Owners lift the dust bin straight up out of a robot vacuum cleaner, by a handle that folds flat under the lid. Please design that handle.

Datum: its hinge axis, which runs across the bin's cover. The cover's top is 2.8 mm below the axis and the closed lid 4.4 mm above it. The cover reaches 41.7 mm ahead of the axis and 41.7 mm behind. Two lugs stand on it, with inner faces 41.2 mm to each side of the middle. A 2 mm steel pin, pressed in from outside once the handle is in place, projects 7 mm inward from each lug. The handle may fold either way, and rests on a small peg 33 mm from the axis, whose top is 1.75 mm below it.

The full bin weighs 0.43 kg. Allow 15 N for a jerk. Three or four fingers should fit. It is handled with dusty hands and sometimes rinsed. 200,000 a year.

A flat U-shaped bail fits a gap of 7.2 mm and still gives a hand-sized opening. It is injection moulded in ABS, which is stiff and doesn't mind water; two side pins in the mould form the eyes.

The bail is 82 mm wide and reaches 37 mm from its axis, so it stays on the cover whichever way it folds. Inside it is 68 mm wide, enough for three fingers. At 3.5 mm thick it lies level on the peg.

Upright, the grip is 8 mm deep in the direction of the pull. With 15 N at the middle of a 75 mm span, bending is 281 N mm on 37 mm³, or 8 MPa.

Each leg ends in a 5.2 mm eye, 7 mm long, which clears the cover by 0.2 mm. The 2.2 mm bore lets it swing freely on its pin. The corners are rounded, 14 mm outside and 9 inside.

The part in build123d (millimetres):

```python
"""Bin handle. A flat bail, about its pins."""

import math
from build123d import *

SIDES = (1, -1)
CENTRE = [(0, 0)]
DRAFT = 1
PLAY = 0.2
PIN = 2  # the steel pins in the cover's lugs
BAIL_Y = 41
BAIL_REACH = 33
BAIL_T = 3.5
BAIL_W = 7


def disc(d, at=(0, 0)):
    with BuildSketch() as s:
        with Locations(at):
            Circle(d / 2)
    return s.sketch


def outline(*corners):
    """A polygon; a third number rounds that corner."""
    turn = sum(a[0] * b[1] - a[1] * b[0] for a, b in zip(corners, corners[1:] + corners[:1]))
    with BuildSketch() as s:
        Polygon(*[c[:2] for c in corners[:: 1 if turn > 0 else -1]], align=None)
        for x, y, r in (c for c in corners if len(c) == 3):
            fillet(s.vertices().sort_by_distance((x, y, 0))[0], r)
    return s.sketch


def merged(*sketches, less=(), within=None):
    with BuildSketch() as s:
        for sketch in sketches:
            add(sketch)
        for sketch in less:
            add(sketch, mode=Mode.SUBTRACT)
        if within:
            add(within, mode=Mode.INTERSECT)
    return s.sketch


SIDE = Plane.XZ


def prism(sketches, z0, z1, angle=DRAFT, true_at=None, on=Plane.XY):
    """Sketches extruded from z0 to z1, narrowing that way by the draft angle; true to size at z0, or at true_at."""
    solids, way = [], Vector(0, 0, math.copysign(1, z1 - z0))
    for sketch in sketches if isinstance(sketches, list) else [sketches]:
        for face in sketch.faces():
            solid = Solid.extrude(face.moved(Location((0, 0, z0))), way * abs(z1 - z0))
            if angle:
                walls = [f for f in solid.faces() if abs(f.normal_at().Z) < 0.5]
                solid = solid.draft(walls, Plane((0, 0, z0 if true_at is None else true_at), z_dir=way), angle)
            solids.append(solid.moved(on.location))
    return solids


def pins(spots, d, z0, z1, angle=DRAFT, true_at=None, on=Plane.XY):
    return prism([disc(d, spot) for spot in spots], z0, z1, angle, true_at, on)


def pad(*size, **more):
    add(prism(*size, **more))


def boss(*size, **more):
    add(pins(*size, **more))


def bore(spots, d, z0, z1, angle=0, **more):
    add(pins(spots, d, z0, z1, angle, **more), mode=Mode.SUBTRACT)


with BuildPart() as p:
    outer = outline((0, -BAIL_Y), (0, BAIL_Y), (-BAIL_REACH - 4, BAIL_Y, 14), (-BAIL_REACH - 4, -BAIL_Y, 14))
    inner = outline((0, BAIL_W - BAIL_Y), (0, BAIL_Y - BAIL_W), (4 - BAIL_REACH, BAIL_Y - BAIL_W, 9), (4 - BAIL_REACH, BAIL_W - BAIL_Y, 9))
    pad(merged(outer, less=[inner]), -BAIL_T / 2, BAIL_T / 2, 0)
    for side in SIDES:
        boss(CENTRE, 5.2, side * (BAIL_Y - BAIL_W), side * BAIL_Y, 0, on=SIDE)
    bore(CENTRE, PIN + PLAY, -BAIL_Y, BAIL_Y, on=SIDE)

result = p.part
```
